Two of these gears turn the crank shafts that walk a toy robot, and they must stay in step with each other.

Requirements, with axial positions from the shaft's collar:
- Driven by a 10-tooth pinion, module 0.5, 20 degrees, profile shift +0.35, 9.5 mm away. Gear face between 0 and 2.5.
- Shaft: 3 mm steel with a flat 1.05 mm from its axis. The 3.8 mm collar is the stop.
- This part is also the shaft's bearing on that side, in a plastic bore of 5.7 mm from 2.7 to 4.65.
- At assembly a jig pin that slides in a 1.6 mm hole of the housing, 4.5 mm from the axis, sets the phase. Seen from the bearing side it lies 150 degrees counter-clockwise from the flat, with a tooth centred on the flat.
- Torque up to 60 mN m, at 82 rpm, greased.
- 400,000 a year.

Phase and torque both pass through the bore, so its shape comes first. It is D-shaped, 2.95 mm across with its flat at 1.025, and presses on the shaft in one position only. A chamfer leads it on.

The gear has 28 teeth, which 9.5 mm of centre distance asks for beside a 10-tooth pinion. They carry a shift of -0.35, and the 0.1 mm of backlash is taken off here so that the small pinion keeps its tooth tips. At 60 mN m a tooth sees 60/7 = 8.6 N.

A hub of 5.6 mm runs in the housing with about 0.065 mm of play: the bore gives it 0.1 mm, and the press on the shaft swells it by some 0.035 mm. It has 1.3 mm of wall round the shaft and ends 0.05 mm short of the housing's outer face. The jig's hole is 1.6 mm like the housing's and goes straight through the gear, with 0.9 mm left toward both hub and tooth roots.

Moulded acetal runs well in a greased plastic bore. Teeth and hub lie in one mould plate, which keeps them concentric.

CAD program (FreeCAD, mm):

```python
"""Crank gear. The shaft's collar is at z = 4.7 (OUTPUT_X), and the bearing side is up."""

import math
import FreeCAD as App
import Part
from FreeCAD import Vector

WALL = 1.5
PRESS = 0.05  # on a keyed seat
INDEX_D = 1.6
MODULE, WHEEL, SHIFT, BACKLASH, FACE_W = 0.5, 28, 0.35, 0.1, 2.5
OUTPUT_X = 4.7
CASE_IN = 7.85
CASE_X = CASE_IN + WALL
JOURNAL_D = 5.6
SHAFT_D = 3
SHAFT_FLAT = 1.05
TIMING_R, TIMING_AT = 4.5, 240  # a jig pin through the housing and this hole sets each crank gear's phase


def sin(a):
    return math.sin(math.radians(a))


def cos(a):
    return math.cos(math.radians(a))


def tan(a):
    return math.tan(math.radians(a))


def polar(r, a, z=0):
    return Vector(r * cos(a), r * sin(a), z)


def gear_face(teeth, shift):
    """Involute teeth of 20 degrees, one of them along +X. The backlash comes off the wheels, so that the pinions keep a land."""
    pitch = MODULE * teeth / 2
    base, root, tip = pitch * cos(20), pitch + MODULE * (shift - 1.25), pitch + MODULE * (shift + 1)

    def involute(r):
        a = math.acos(min(base / r, 1))
        return math.degrees(math.tan(a) - a)

    at_base = math.degrees((MODULE * (math.pi / 2 + 2 * shift * tan(20)) - BACKLASH * (teeth == WHEEL)) / (2 * pitch)) + involute(pitch)
    low, step, edges = max(base, root), 360 / teeth, []
    flank = [(r, at_base - involute(r)) for r in (low, (low + tip) / 2, tip)]
    for k in range(teeth):
        up, down = ([polar(r, k * step + way * a) for r, a in flank] for way in (-1, 1))
        foot, heel, following = (polar(root, k * step + a) for a in (-flank[0][1], flank[0][1], step - flank[0][1]))
        if low > root:
            edges.append(Part.LineSegment(foot, up[0]).toShape())
        edges += [
            Part.Arc(*up).toShape(),
            Part.LineSegment(up[-1], down[-1]).toShape(),
            Part.Arc(*down[::-1]).toShape(),
        ]
        if low > root:
            edges.append(Part.LineSegment(down[0], heel).toShape())
        edges.append(Part.LineSegment(heel, following).toShape())
    return Part.Face(Part.Wire(edges))


def keyed_bore(mouth, depth):
    """A press seat for a crank shaft's end, with its flat toward +Y and a lead-in, from the height mouth up."""
    def rim(more, z):
        r, flat = (SHAFT_D - PRESS) / 2 + more, SHAFT_FLAT - PRESS / 2 + more
        ends = [Vector(side * math.sqrt(r * r - flat * flat), flat, z) for side in (1, -1)]
        return Part.Wire([
            Part.LineSegment(*ends).toShape(),
            Part.Arc(ends[1], Vector(0, -r, z), ends[0]).toShape(),
        ])
    return Part.makeLoft([rim(0.25, mouth), rim(0, mouth + 0.25), rim(0, mouth + depth)], True, True)


def nosed(z, d, length):
    """A peg with a lead-in at its tip."""
    tip, r = length - 0.3, d / 2
    body = Part.makeCylinder(r, tip, Vector(0, 0, z))
    return body.fuse(Part.makeCone(r, r - 0.3, 0.3, Vector(0, 0, z + tip)))


face = OUTPUT_X + FACE_W
wheel = gear_face(WHEEL, -SHIFT).translated(Vector(0, 0, OUTPUT_X)).extrude(Vector(0, 0, FACE_W))
part = wheel.fuse(nosed(face, JOURNAL_D, CASE_X - 0.05 - face)).removeSplitter()
part = part.cut(keyed_bore(OUTPUT_X, 6))
part = part.cut(Part.makeCylinder(INDEX_D / 2, FACE_W, polar(TIMING_R, TIMING_AT, OUTPUT_X)))

result = part.removeSplitter()
Part.show(result)
```
